A lifting column stands on a 35 mm foot plate and leans forwards under its load, so the bolts along the rear edge hold it down. This part runs along that edge, takes the bolt heads and stiffens the plate.

Datum: the foot's middle (x = 0), the uprights' rear faces (y = 0) and the foot plate's top (z = 0).
- The foot plate reaches x = ±505 mm and y = 38.1 mm.
- Eight M20 bolts at x = ±78, ±236, ±388 and ±478 mm, y = 19 mm, pass down into a 28 mm threaded plate below the foot.
- The heaviest loaded bolt sees 8 kN of pull, which reverses as the load is turned over. The joint must not work loose.
- Free height above the foot: 150 mm.
- 20 a year, painted, indoors.

The pull is small for an M20 bolt; keeping the preload is the harder task. Through the foot plate alone a bolt would clamp 35 mm, less than two diameters, and a little settling of paint or faces would slacken it. A tall bar lengthens the grip.

I use S355 flat bar, 107.95 mm high. With the plate it gives a grip of 143 mm, about seven diameters, and a 170 mm bolt still reaches 27 mm into the thread below.

The bar fills the strip behind the uprights: 38.1 mm deep and 1010 mm long. On edge it is also a stiff beam, which spreads the clamping between bolts up to 158 mm apart.

It is sawn to length, and eight 22 mm holes are drilled in a jig so that they meet those of the foot. It is welded to the plate.

CAD program (OpenSCAD, mm):

```openscad
// Foot heel. Here y = 0 is the middle of the bar's depth, 19.05 mm behind the uprights' rear faces; x and z are as in the brief.

$fn = 96;

T38 = 38.1;
CLEAR_20 = 22;
PLINTH_X = 505;
HEEL = 107.95;
HEEL_BOLTS = [for (s = [-1, 1], x = [78, 236, 388, 478]) s * x];

eps = 0.1;

difference() {
    translate([-PLINTH_X, -T38 / 2, 0])
        cube([2 * PLINTH_X, T38, HEEL]);

    for (x = HEEL_BOLTS)
        translate([x, 0, -eps])
            cylinder(d = CLEAR_20, h = HEEL + 2 * eps);
}
```
